This is the fixed column under a robot arm's waist, 300 a year. Datum: waist axis and the floor plate's top; y is forward.

- Waist reducer: 150 mm spigot in an H7 recess, 4 deep, seat at height 46. Six M12 on 120, the first on the x axis. Face O-rings of 94 and 138 bore. Grease drain at radius 60, 150° from x, out at height 29.
- A 28 mm cable bundle enters from the rear and turns up the axis at 44 radius, into a tube whose 78 mm flange, with its screws, hangs 8 below the seat. A saddle holds the bundle at y = -114, with its top at height 42.
- Connector panel, 132 × 105, on a rear face at y = -169, centred at height 53: M4 at ±61, ±45; opening 108 × 92.
- Skirt tabs: M4 in side faces 136 apart, at y = -154, height 97.
- Overhead turn the reducer, from height 52 out to radius 91 and from 59 out to 111; the turret's collar, from 91 out to 114; a lug, from 101 out to 140; the rest of the turret, from 115.
- A stop block begins at y = 110.
- An M5 earth screw inside; a 4 mm zeroing pin from the rear at height 108.

Worst loads: 2,200 Nm tipping, 1,200 Nm twisting, 17 kN sideways.

Column, cable way and connector box belong in one piece, so I cast it in iron in a sand mould, with a core for the inside and 1.1° of draft. Only seats and joint faces are machined.

The column is 176 mm across with an 84 mm well, which clears the tube's flange and stays inside the 94 mm O-ring. Towards the rear the way narrows to 38 mm, because two M12 threads stand 60 mm apart there; 5 mm of iron is left beside each.

The box roof is 98 mm high and passes 3 mm under the lug. Only behind the lug's circle does a collar rise to 112 mm, to take the panel.

The foot is 260 mm across and 14 thick, cut flat at y = 109 for the stop block. Of its six M10, class 12.9, the two rear ones see at most 6.3 kN each from tipping, 174 mm from the front edge. Side load and twist ask 17 / 6 + 1.2 / (6 × 0.114) = 4.6 kN of friction at a screw; 40 kN of preload gives 6. A round dowel and a diamond pin locate it.

The part in FreeCAD (millimetres):

```python
"""Pedestal. z counts from the floor, 19 below the floor plate's top."""

import math
import FreeCAD as App
import Part
from FreeCAD import Vector

THREADS = {3: (0.5, 5.5, 2.5, 3.4, 6.5), 4: (0.7, 7, 3, 4.5, 8), 5: (0.8, 8.5, 4, 5.5, 9.5), 6: (1, 10, 5, 6.6, 11),
           8: (1.25, 13, 6, 9, 14), 10: (1.5, 16, 8, 11, 18), 12: (1.75, 18, 10, 13.5, 20)}


class Bolts:
    """A set of screws, given on the joint face. grip: from that face up to the seats of their heads; sunk: depth of their counterbores."""

    def __init__(self, size, length, spots, grip, sunk=0, kind="ISO4762"):
        self.size = size
        self.length = length
        self.spots = spots
        self.grip = grip
        self.sunk = sunk
        self.kind = kind

    @property
    def counterbore(self):
        return THREADS[self.size][4] + (self.kind == "ISO7380")

    @property
    def thread(self):
        return self.length - self.grip + 2 * THREADS[self.size][0]

    @property
    def drilled(self):
        return self.thread + 3 * THREADS[self.size][0]


def polar(r, angle):
    return r * math.cos(math.radians(angle)), r * math.sin(math.radians(angle))


def ring(pcd, count, first=0):
    return tuple(polar(pcd / 2, first + k * 360 / count) for k in range(count))


def pairs(*spots):
    """Each spot and its twin across the y axis."""
    return [(side * x, y) for x, y in spots for side in (1, -1)]


def corners(x, y):
    return pairs((x, y), (x, -y))


def surface(z, way=1):
    """The plane at height z, looking up (1) or down (-1)."""
    return App.Placement(Vector(0, 0, z), App.Rotation(Vector(0, 1, 0), 0 if way > 0 else 180))


def radial(r, z, angle):
    """The face of a rim about the z axis, at that radius, height and angle."""
    return App.Placement(Vector(*polar(r, angle), z), App.Rotation(Vector(0, 0, 1), Vector(*polar(1, angle), 0)))


DRAFT = math.tan(math.radians(1.1))
LEAD = 0.5  # lead-in chamfer
PILOT = 4  # depth of a locating recess
ZERO_D = 4  # the reamed hole for the waist's zeroing pin
RV1_Z = 65
RV1_CARRIER = 150
RV1_CARRIER_BOLTS = Bolts(12, 70, ring(120, 6), 52, 16)
GREASE_PLUG = (8, 10)
PORT_BOLT = Bolts(*GREASE_PLUG, [(0, 0)], -1)
PORT_RISER = 5
EARTH_BOLT = Bolts(5, 10, [(0, 0)], 1)
PLATE_T = 19
FOOT_D, FOOT_T, FOOT_FLAT, COLUMN_D, WELL_D = 260, 14, 109, 176, 84
FOOT_BOLTS = Bolts(10, 30, pairs(*(polar(114, a) for a in (-35, 15, 58))), FOOT_T - 2, 2)  # on spot faces
FOOT_DOWELS, FOOT_DOWEL = pairs(polar(114, -10)), (8, 16)  # a round dowel and a diamond pin
DRAIN_R, DRAIN_Z, DRAIN_ANGLE = 60, 48, 150  # under the waist reducer
TUNNEL_W, TUNNEL_TOP, TUNNEL_WALL, TUNNEL_RISE = 38, 66, 8, 0.25
BOX_W, BOX_REAR, BOX_FRONT, BOX_TOP, BOX_WALL, BOX_COLLAR = 136, -169, -118, 131, 7, 26
BOX_STEP, WAIST_ZERO_Z = 117, 127  # the box's roof where the turret's lug passes over it; the pin that enters that lug
PANEL_T = 3
PANEL_Z = 72
WINDOW_W, WINDOW_H, WINDOW_R = 108, 92, 6  # it leaves a sill of 7 over the floor plate
GASKET_GAP = 1
GASKET_W = 4
PANEL_BOLTS = Bolts(4, 10, corners(61, 45), PANEL_T, kind="ISO7380")
EARTH_SPOT = (-20, 82)  # on the box's front wall
SKIRT_T = 2
TAB_BOLTS = Bolts(4, 8, [(0, 0)], SKIRT_T, kind="ISO7380")
TAB_Y, TAB_Z = -154, 116
REARWARD = App.Rotation(Vector(1, 0, 0), 90)
PANEL = App.Placement(Vector(0, BOX_REAR, PANEL_Z), REARWARD)
BASE_LUG = App.Placement(Vector(EARTH_SPOT[0], BOX_FRONT - BOX_WALL - 3, EARTH_SPOT[1]), REARWARD)  # on the box's front wall
DRAIN = radial(COLUMN_D / 2 + 1, DRAIN_Z, DRAIN_ANGLE)
WAIST_ZERO = App.Placement(Vector(0, BOX_REAR, WAIST_ZERO_Z), REARWARD)
TABS = [App.Placement(Vector(side * BOX_W / 2, TAB_Y, TAB_Z), App.Rotation(Vector(0, 1, 0), side * 90)) for side in (1, -1)]


def chamfered(points):
    """An outline of (diameter, z); a third number breaks that corner."""
    out = []
    for k, (d, z, *size) in enumerate(points):
        for d2, z2, *_ in (points[k - 1], points[(k + 1) % len(points)]) if size else ():
            part = size[0] / math.hypot((d2 - d) / 2, z2 - z)
            out.append((d + (d2 - d) * part, z + (z2 - z) * part))
        if not size:
            out.append((d, z))
    return out


def polygon(points):
    return Part.makePolygon(points + points[:1])


def rounded(width, height, radius, at):
    """The outline of a rectangle with round corners, centred on `at`."""
    x, y = width / 2 - radius, height / 2 - radius
    arcs = [Part.makeCircle(radius, Vector(cx, cy, 0), Vector(0, 0, 1), 90 * k, 90 * k + 90)
            for k, (cx, cy) in enumerate([(x, y), (-x, y), (-x, -y), (x, -y)])]
    edges = []
    for k, arc in enumerate(arcs):
        after = arcs[(k + 1) % 4]
        edges += [arc, Part.makeLine(arc.valueAt(arc.LastParameter), after.valueAt(after.FirstParameter))]
    wire = Part.Wire(edges)
    wire.Placement = at
    return wire


def turned(points):
    """Revolves an outline of (diameter, z) about the z axis."""
    half = Part.Face(polygon([Vector(d / 2, 0, z) for d, z in chamfered(points)]))
    return half.revolve(Vector(0, 0, 0), Vector(0, 0, 1), 360)


def across(points, reach):
    """Extrudes a side view of (y, z) by `reach` each way along x."""
    return Part.Face(polygon([Vector(-reach, y, z) for y, z in points])).extrude(Vector(2 * reach, 0, 0))


def drafted_block(width, depth, radius, y, height):
    """A block with round corners on the floor plate, narrowing upwards."""
    inset = height * DRAFT
    base = rounded(width, depth, radius, App.Placement(Vector(0, y, PLATE_T), App.Rotation()))
    top = rounded(width - 2 * inset, depth - 2 * inset, radius - inset,
                  App.Placement(Vector(0, y, PLATE_T + height), App.Rotation()))
    return Part.makeLoft([base, top], True, True)


def rod(d, start, end, at, spots):
    return [Part.makeCylinder(d / 2, abs(end - start), Vector(x, y, min(start, end))).transformed(at.toMatrix())
            for x, y in spots]


def drill(at, spots, d, depth):
    return rod(d, -depth, 0, at, spots)


def dowel_depth(dowel):
    return dowel[1] / 2 + 1


def dowel_holes(at, spots, dowel):
    """Blind reamed holes, each for one half of a dowel."""
    return drill(at, spots, dowel[0], dowel_depth(dowel))


def tap(bolts, at, through=0):
    """The threads for a set of screws, under the joint face `at`."""
    holes = drill(at, bolts.spots, bolts.size, through or bolts.thread)
    if not through:
        holes += drill(at, bolts.spots, bolts.size - THREADS[bolts.size][0], bolts.drilled)
    return holes


def clear(bolts, at):
    """The clearance holes and counterbores for a set of screws, over the joint face `at`."""
    holes = rod(THREADS[bolts.size][3], 0, bolts.grip, at, bolts.spots)
    if bolts.sunk:
        holes += rod(bolts.counterbore, bolts.grip, bolts.grip + bolts.sunk, at, bolts.spots)
    return holes


def grease_port(at, depth):
    """The thread for a plug, and the way behind it."""
    return (drill(at, PORT_BOLT.spots, PORT_BOLT.size, PORT_BOLT.thread)
            + drill(at, PORT_BOLT.spots, PORT_BOLT.size - THREADS[PORT_BOLT.size][0], depth))


def tunnel(wall, z):
    """The cable way from the connector box, narrowing between the reducer's screws. Behind the column its roof rises over the harness's saddle."""
    rear, knee, top = BOX_FRONT - 20, -COLUMN_D / 2, TUNNEL_TOP - TUNNEL_WALL + wall

    def outline(inset, height):
        wide, slim = WINDOW_W / 2 - 6 + wall - inset, TUNNEL_W / 2 + wall - inset
        shift = inset * math.tan(math.atan2(wide - slim, -65 - BOX_FRONT) / 2)
        side = [(wide, rear + inset), (wide, BOX_FRONT - shift), (slim, -65 - shift), (slim, -inset)]
        return polygon([Vector(x, y, height) for x, y in side + [(-x, y) for x, y in side[::-1]]])

    inset = (BOX_STEP - z) * DRAFT if wall else 0
    way = Part.makeLoft([outline(0, z), outline(inset, BOX_STEP)], True, True)
    return way.common(across([(0, z), (0, top), (knee, top), (rear, top + (knee - rear) * TUNNEL_RISE), (rear, z)], BOX_W))


def box_collar():
    """The rear end of the connector box, from the side."""
    front, lean = BOX_REAR + BOX_COLLAR, (BOX_TOP - PLATE_T) * DRAFT
    return [(BOX_REAR, PLATE_T), (front, PLATE_T), (front - lean, BOX_TOP), (BOX_REAR, BOX_TOP)]


def pedestal_skin():
    foot, rim = PLATE_T + FOOT_T, RV1_Z + PILOT
    skin = turned([(0, PLATE_T), (FOOT_D, PLATE_T), (FOOT_D - 1, foot, 2), (COLUMN_D + 2, foot, 4), (COLUMN_D, rim), (0, rim)])
    lean = 1.5 * DRAFT * (rim - PLATE_T)
    skin = skin.cut(across([(FOOT_FLAT, PLATE_T), (FOOT_D, PLATE_T), (FOOT_D, rim), (FOOT_FLAT - lean, rim)], FOOT_D))
    return skin.multiFuse([
        tunnel(TUNNEL_WALL, PLATE_T),
        drafted_block(BOX_W - 2, BOX_FRONT - BOX_REAR - 6, 6, (BOX_FRONT + BOX_REAR) / 2 + 3, BOX_STEP - PLATE_T),
        drafted_block(BOX_W - 6, 44, 6, BOX_FRONT, FOOT_T),
        across(box_collar(), BOX_W / 2),
    ]).removeSplitter()


def pedestal_room():
    floor = PLATE_T - 5
    room = Part.makeCylinder(WELL_D / 2, RV1_Z + 10 - floor, Vector(0, 0, floor))
    parts = [tunnel(0, floor)]
    for depth, top in ((BOX_FRONT - BOX_REAR - 2 * BOX_WALL - 3, BOX_STEP - BOX_WALL), (BOX_COLLAR - 2 * BOX_WALL - 1, PANEL_Z + WINDOW_H / 2 + 1)):
        at = App.Placement(Vector(0, BOX_REAR + BOX_WALL + depth / 2, floor), App.Rotation())
        parts.append(Part.Face(rounded(WINDOW_W + 2, depth, 5, at)).extrude(Vector(0, 0, top - floor)))
    return room.multiFuse(parts).removeSplitter()


def box_window(depth, grow=0):
    outline = rounded(WINDOW_W + 2 * grow, WINDOW_H + 2 * grow, WINDOW_R + grow, PANEL)
    return Part.Face(outline).extrude(Vector(0, depth, 0))


DRAIN_DEPTH = COLUMN_D / 2 + 4 - DRAIN_R

pedestal = pedestal_skin().cut(pedestal_room())

rim = RV1_Z + PILOT
pedestal = pedestal.cut(turned([(0, rim), (RV1_CARRIER + 2 * LEAD, rim), (RV1_CARRIER, rim - LEAD), (RV1_CARRIER, RV1_Z), (0, RV1_Z)]))
pedestal = pedestal.cut(box_window(BOX_WALL + 3))
pedestal = pedestal.cut(box_window(GASKET_GAP, GASKET_W + LEAD))

holes = tap(RV1_CARRIER_BOLTS, surface(RV1_Z))
holes += grease_port(DRAIN, DRAIN_DEPTH)
holes += drill(surface(RV1_Z), [polar(DRAIN_R, DRAIN_ANGLE)], PORT_RISER, RV1_Z - DRAIN_Z)
holes += clear(FOOT_BOLTS, surface(PLATE_T))
holes += dowel_holes(surface(PLATE_T, -1), FOOT_DOWELS, FOOT_DOWEL)
holes += tap(EARTH_BOLT, BASE_LUG, through=BOX_WALL + 3)
holes += tap(PANEL_BOLTS, PANEL)
holes += drill(WAIST_ZERO, [(0, 0)], ZERO_D, BOX_COLLAR)
for tab in TABS:
    holes += tap(TAB_BOLTS, tab)
for hole in holes:
    pedestal = pedestal.cut(hole)

result = pedestal.removeSplitter()
Part.show(result)
```
